- Main plate of a small classroom robot; everything mounts on it. Datum: centre line, and y = 0 at the front of the face, counting rearward.
- Glued tabs, all 3 thick: two face legs 18 wide at x ±14, y 0 to 3; caster cheeks 12 long at x ±28, y 27; servo plates 10 long at x ±36.9, y 134.75 and 167.75; bank stops 9 wide at x ±15.5, y 83.2 and 181.8.
- Circuit board on top: M3 screws at x ±23, y 75 and 125.
- Battery below, 24 wide, held by ties 3.6 × 1 at y 100 and 165.
- Sensor trimmer below at x 9, y 48, set from above; its three wires come up beside it.
- Servo plugs 7.6 × 2.5 pass up at x ±21, y 136.
- Tyres' inner faces at x ±45.
- Keep the front corners open for later arm servos.
- 50 N pressed down between y 75 and 111; supports at y 27 and 146.
- Dry rooms; 200 a year.

This is a flat plate full of slots, so I laser-cut it from 3 mm MDF; at 200 a year no tool pays.

It is 83 wide, which leaves 3.5 mm to each tyre and 3 mm of wood outside the servo plates' slots. It ends at y 187, 3.6 mm behind the last slots. The front 22 mm narrows to 63, which opens a 10 × 22 corner on each side for the arms.

Slots are 3.2 wide and 0.3 longer than their tabs, for glue and for the thickest sheet. The tie slots start at the battery's sides, so the ties pull straight up. One 20 × 9 opening serves both the screwdriver and the sensor's wires.

The worst press is near mid-span, at the front stop's slots: 50 × 56 × 63/119 = 1,480 N mm on 64 mm of width, or 15 MPa. Thin MDF bears about 23. Three scribed lines at the left edge help with placing.

The model, in CadQuery:

```python
"""Base."""

import cadquery as cq

SHEET = 3
PLAY = 0.2
SLOT_W = SHEET + PLAY  # glued slot, which takes the thickest sheet
TAB_PLAY = 0.3
M3_HOLE = 3.4
LEG_W = 18
LEG_GAP = 10
CORNER_R = 1
BASE_W, TONGUE_W, TONGUE_L, BASE_FRONT = 83, 63, 22, -11  # the corner notches are empty: this build has no arm servos
BASE_L, BASE_R = 198, 4  # rear end
MARKS = [(-41, 70), (-41, 81), (-34.5, 91)]  # outer ends of the scribed placing lines
MARK_END_X, MARK_SIZE = -27, 0.3
WIRE_WAY, WIRE_WAY_X = (20, 9), 15  # opening over the line sensor's trimmer, for a screwdriver and the sensor's wires
LEAD_WAY, LEAD_Y = (10, 5), 136  # openings for the servo leads
TIE_YS, TIE_SLOT = (100, 165), (3, 5)
AXLE_Y = 146
SERVO_L = 22.3
SERVO_W = 11.8
SERVO_MID = (SERVO_L - SERVO_W) / 2  # from the shaft to the middle of the case
FLANGE_T = 2.4
LEAD_DEPTH = 12
SEAT_X = 33  # inner face of a servo's flange
PLATE_X = SEAT_X + FLANGE_T  # the plate lies outside the flange: the servo goes in shaft first, and its lead never crosses the plate
SOCKET_L = 23
PLATE_TAB = 10
CASTER_Y = 27
CHEEK_X = 28
CHEEK_TAB = 12
BOARD_Y = 100
BOARD_HOLES = (46, 50)
TRACKER_Y = 48
PACK_W = 24
PACK_L = 95
PACK_FRONT = 85  # the bank lies nearly over the axle
PACK_REAR = PACK_FRONT + PACK_L
STOP_W = 44
STOP_TAB = 9
STOP_WINDOW, STOP_PLAY = (18, 21), 0.3  # the window passes both plugs; the play lies at each end of the bank
STOP_YS = (PACK_FRONT - STOP_PLAY - SHEET / 2, PACK_REAR + STOP_PLAY + SHEET / 2)
STOP_TAB_PITCH = (STOP_W + STOP_WINDOW[0]) / 2
SIDES = (-1, 1)
LEG_X = (LEG_GAP + LEG_W) / 2
SERVO_Y = AXLE_Y + SERVO_MID
BOARD_SCREWS = [(sx * BOARD_HOLES[0] / 2, BOARD_Y + sy * BOARD_HOLES[1] / 2) for sx in SIDES for sy in SIDES]

tongue = cq.Workplane("XY").center(0, BASE_FRONT + TONGUE_L / 2).rect(TONGUE_W, TONGUE_L).extrude(SHEET)
wire_way = (
    cq.Workplane("XY")
    .center(WIRE_WAY_X, TRACKER_Y)
    .rect(*WIRE_WAY)
    .extrude(SHEET)
    .edges("|Z")
    .fillet(2 * CORNER_R)
)
lead_ways = (
    cq.Workplane("XY")
    .pushPoints([(side * (SEAT_X - LEAD_DEPTH), LEAD_Y) for side in SIDES])
    .rect(*LEAD_WAY)
    .extrude(SHEET)
    .edges("|Z")
    .fillet(CORNER_R)
)

base = (
    cq.Workplane("XY")
    .center(0, BASE_FRONT + (BASE_L + TONGUE_L) / 2)
    .rect(BASE_W, BASE_L - TONGUE_L)
    .extrude(SHEET)
    .edges("|Z and >Y")
    .fillet(BASE_R)
    .union(tongue)
    .faces(">Z")
    .workplane(origin=(0, 0, 0))
    .pushPoints([(side * LEG_X, SHEET / 2) for side in SIDES])
    .rect(LEG_W + TAB_PLAY, SLOT_W)
    .cutThruAll()
    .pushPoints([(side * CHEEK_X, CASTER_Y) for side in SIDES])
    .rect(SLOT_W, CHEEK_TAB + TAB_PLAY)
    .cutThruAll()
    .pushPoints(
        [(sx * (PLATE_X + SHEET / 2), SERVO_Y + sy * (SOCKET_L + PLATE_TAB) / 2) for sx in SIDES for sy in SIDES]
    )
    .rect(SLOT_W, PLATE_TAB + TAB_PLAY)
    .cutThruAll()
    .pushPoints([(side * STOP_TAB_PITCH / 2, y) for side in SIDES for y in STOP_YS])
    .rect(STOP_TAB + TAB_PLAY, SLOT_W)
    .cutThruAll()
    .pushPoints([(side * (PACK_W + TIE_SLOT[0]) / 2, y) for side in SIDES for y in TIE_YS])
    .rect(*TIE_SLOT)
    .cutThruAll()
    .cut(wire_way)
    .cut(lead_ways)
    .pushPoints(BOARD_SCREWS)
    .hole(M3_HOLE)
)

for x, y in MARKS:
    base = (
        base.faces(">Z")
        .workplane(origin=(0, 0, 0))
        .center((x + MARK_END_X) / 2, y)
        .rect(MARK_END_X - x, MARK_SIZE)
        .cutBlind(-MARK_SIZE)
    )

result = base
```
